- End plate of a clamped stack of insulators in a disconnector. It spreads the clamping load, joins an upper and a lower mounting foot, and is the earthing point.
- Measure from the panel and from mid-height.
- Four M6 tie rods pass through at 86 up and down, 24 and 38 out. A foot 33 wide lies on the outer face at each end.
- An M10 weld nut with a 12.4 spigot goes on the inner face at mid-height, 33 out. Its bolt clamps an earth lug outside.
- The nearest live edge is 7 inboard of the inner face and 56 out. Keep 12 clear of it.
- Each foot may pull with 500 N.
- Indoor air; 10,000 a year.

Steel suits a part that is clamped, welded and earthed. S235 sheet 3 mm thick is pierced and blanked in one stroke, then zinc plated after the nut is welded on, so the weld is covered too.

The live edge sets the width. With the front edge at 46 out, the gap is √(7² + 10²) = 12.2 mm; 1 mm more would break the 12 mm limit. The plate is 30 wide, centred between the rods, and 194 long. That leaves 4.7 mm of steel beside each 6.6 rod hole.

The 12.5 hole locates the nut's spigot. Both plates are the same blank, and only one receives a nut.

The model, in OpenSCAD:

```openscad
// Side plate.

$fn = 96;

SHAFT_OUT = 33;
ROD_UP = 86;
ROD_MID = 31;
ROD_GAP = 14;
ROD_OUTS = [for (s = [-1, 1]) ROD_MID + s * ROD_GAP / 2];
STEEL_T = 3;
M6_HOLE = 6.6;
PLATE_L = 194;
PLATE_W = 30;
PLATE_R = 4;
PLATE_HOLE = 12.5;  // the hole takes the spigot of a weld nut DIN 929 M10

module plate() {
    linear_extrude(STEEL_T)
        difference() {
            translate([0, ROD_MID])
                offset(r = PLATE_R)
                    square([PLATE_L - 2 * PLATE_R, PLATE_W - 2 * PLATE_R], center = true);
            for (x = [-ROD_UP, ROD_UP], out = ROD_OUTS)
                translate([x, out])
                    circle(d = M6_HOLE);
            translate([0, SHAFT_OUT])
                circle(d = PLATE_HOLE);
        }
}

plate();
```
